When power fails, six springs clamp this disc between two flat steel plates with 580 N, and it must then hold a robot motor's shaft against at least 12 N m. It turns with the shaft on a steel hub with 22 straight teeth of module 1.5 and 20 degrees, 36 mm over the teeth, along which it must slide freely; rotary play on the hub should stay below 1 degree. With the brake released the plates stand 5.2 mm apart and the disc needs 0.2 mm of that as clearance, and six fixed spacers, 9 mm across, stand round it on an 84 mm circle about the same axis. The brake runs dry, and 6,000 discs are needed a year.

Torque comes from friction and radius, so the lining sits as far out as the spacers allow. They begin at 37.5 mm from the axis; the disc ends at 37. The lining runs from 62 to 74 mm diameter, a mean radius of 34 mm. With a phenolic friction compound of at least 0.35 on steel, two faces hold 2 × 0.35 × 580 × 0.034 = 13.8 N m.

The whole disc is made of that compound, pressed and cured in a shut mould that also forms the teeth, so no lining has to be bonded to a carrier. Inside the lining both faces step back 1 mm, which leaves a 3 mm web and makes sure that only the lining rubs. If friction rises to 0.45, the torque is 17.7 N m and each tooth carries 49 N when all share it.

The teeth have 0.15 mm of play at the 16.5 mm pitch radius, about 0.5 degrees. Moulding can't hold the clearance, so the linings are faced to 5.0 mm.

The model, in build123d:

```python
"""Friction disc. Phenolic friction compound; it slides on the hub's teeth, and is faced to the thickness that gives the air gap."""

import math
from build123d import *

MODULE = 1.5
DISC_D, DISC_T, LINING_BORE, LINING_STEP = 74, 5, 62, 1
HUB_TEETH = 22
HUB_PLAY = 0.15


def polar(radius, angle):
    return radius * math.cos(math.radians(angle)), radius * math.sin(math.radians(angle))


def half_section(points):
    """A half section of (diameter, z) points, to be revolved about Z; a third number rounds that corner."""
    with BuildSketch(Plane.XZ) as sketch:
        Polygon(*[(d / 2, z) for d, z, *_ in points], align=None)
        for d, z, radius in [point for point in points if len(point) == 3]:
            fillet(sketch.vertices().sort_by_distance((d / 2, z, 0))[0], radius)
    return sketch.sketch


def gap_flank(teeth, shift=0.0, play=0.0, count=5):
    """Points on one flank of a tooth gap on +X, from the base circle outward: 20 degree involute of MODULE; play widens the gap."""
    pitch, pressure = MODULE * teeth / 2, math.radians(20)
    base, tip = pitch * math.cos(pressure), pitch + MODULE * (1.2 + shift)
    involute = lambda a: math.tan(a) - a
    at_pitch = (math.pi * MODULE / 4 - shift * MODULE * math.tan(pressure) + play / 2) / pitch
    spread = lambda r: math.degrees(at_pitch - involute(pressure) + involute(math.acos(base / r)))
    return [polar(r, spread(r)) for r in (base + (tip - base) * (k / count) ** 1.5 for k in range(count + 1))]


def gear_gap(teeth, shift=0.0, play=0.0):
    flank, root = gap_flank(teeth, shift, play), MODULE * (teeth / 2 - 1.25 + shift)
    with BuildSketch() as sketch:
        with BuildLine():
            for side in (1, -1):
                Spline(*[(x, side * y) for x, y in flank])
                Line((flank[0][0], side * flank[0][1]), (root + 0.3, side * flank[0][1] * 0.9))
            ThreePointArc((root + 0.3, flank[0][1] * 0.9), (root, 0), (root + 0.3, -flank[0][1] * 0.9))
            Line(flank[-1], (flank[-1][0], -flank[-1][1]))
        make_face()
    return sketch.sketch


def disc_bore():
    with BuildSketch() as sketch:
        Circle(MODULE * (HUB_TEETH + 2) / 2 + HUB_PLAY)
        with PolarLocations(0, HUB_TEETH, start_angle=180 / HUB_TEETH):
            add(gear_gap(HUB_TEETH, play=-HUB_PLAY), mode=Mode.SUBTRACT)
        Circle(MODULE * (HUB_TEETH - 1.2) / 2)
    return sketch.sketch


stock = 0

step, top, lining = LINING_STEP, DISC_T, LINING_BORE + 2 * stock
with BuildPart() as disc:
    revolve(half_section([(0, step), (LINING_BORE - 2 * step, step), (lining, -stock), (DISC_D - 0.2, -stock), (DISC_D, top - step), (DISC_D - 0.2, top + stock),
                          (lining, top + stock), (LINING_BORE - 2 * step, top - step), (0, top - step)]), Axis.Z)
    extrude(disc_bore(), DISC_T, dir=(0, 0, 1), mode=Mode.SUBTRACT)

result = disc.part
```
